The links of a therapy robot are thin carbon tubes, fixed at each end in a socket with a cross screw. The tube's wall cannot take that screw alone.

Measured along the tube from its end:
- Tube: 14 mm outside, 12 mm bore, with a Ø3.2 cross hole through both walls at 13 mm.
- Socket: Ø14.1, with a flat floor 1.5 mm beyond the tube's end. The tube must stop at that distance.
- Screw: M3 × 14, its head seated 8.4 mm from the tube's axis.
- Load along the tube: 100 N either way.
- Once in the tube, the piece must still be turned from outside to line up with the cross hole.
- It moves with the link, so it should be light.
- Eight per robot, 160 a year.

The piece must give the screw a thread and hold the tube's wall from inside. I turn it from 6061 aluminium, which weighs little and holds an M3 thread.

The body is Ø11.9 × 26 mm, bonded in the 12 mm bore with 0.05 mm of adhesive all round. Over about 970 mm² of bond, 100 N makes 0.1 MPa. The M3 hole crosses it at 13 mm, half way along. A 7 mm bore saves weight and leaves walls of 2.45 mm, and the 14 mm screw reaches the thread in both.

A flange, Ø13.4 × 1.5, stops against the tube's end and then on the socket's floor, so it sets the tube's depth without measuring. Across its face runs a slot 2 mm wide and 1 mm deep, parallel to the thread. A blade in the slot turns the plug until the holes line up.

The part in CadQuery (millimetres):

```python
"""Tube plug."""

import cadquery as cq

LEAD_IN = 0.4
PIN_IN = 13
PLUG_D, PLUG_L, PLUG_BORE = 11.9, 26, 7
PLUG_FLANGE, PLUG_SLOT = (13.4, 1.5), (2, 1)  # stops on the tube's end and on the socket's floor; the slot lies as the cross hole does


def turned(profile):
    """A half section of (diameter, z) points, revolved about z."""
    points = [(d / 2, z) for d, z in profile]
    return cq.Workplane("XZ").polyline(points).close().revolve(360, (0, 0, 0), (0, 1, 0))


def plug_outline():
    """z = 0 is the tube's end."""
    d, t = PLUG_FLANGE
    return [(PLUG_D - 2 * LEAD_IN, PLUG_L), (PLUG_D, PLUG_L - LEAD_IN), (PLUG_D, 0), (d, 0), (d, -t)]


d, t = PLUG_FLANGE
slot = cq.Workplane("XY", origin=(0, 0, -t)).rect(2 * d, PLUG_SLOT[0]).extrude(PLUG_SLOT[1])
cross_hole = cq.Workplane("YZ", origin=(0, 0, PIN_IN)).circle(3 / 2).extrude(PLUG_D, both=True)  # M3

plug = turned([(PLUG_BORE, PLUG_L), *plug_outline(), (PLUG_BORE, -t)]).cut(slot).cut(cross_hole)

result = plug
```
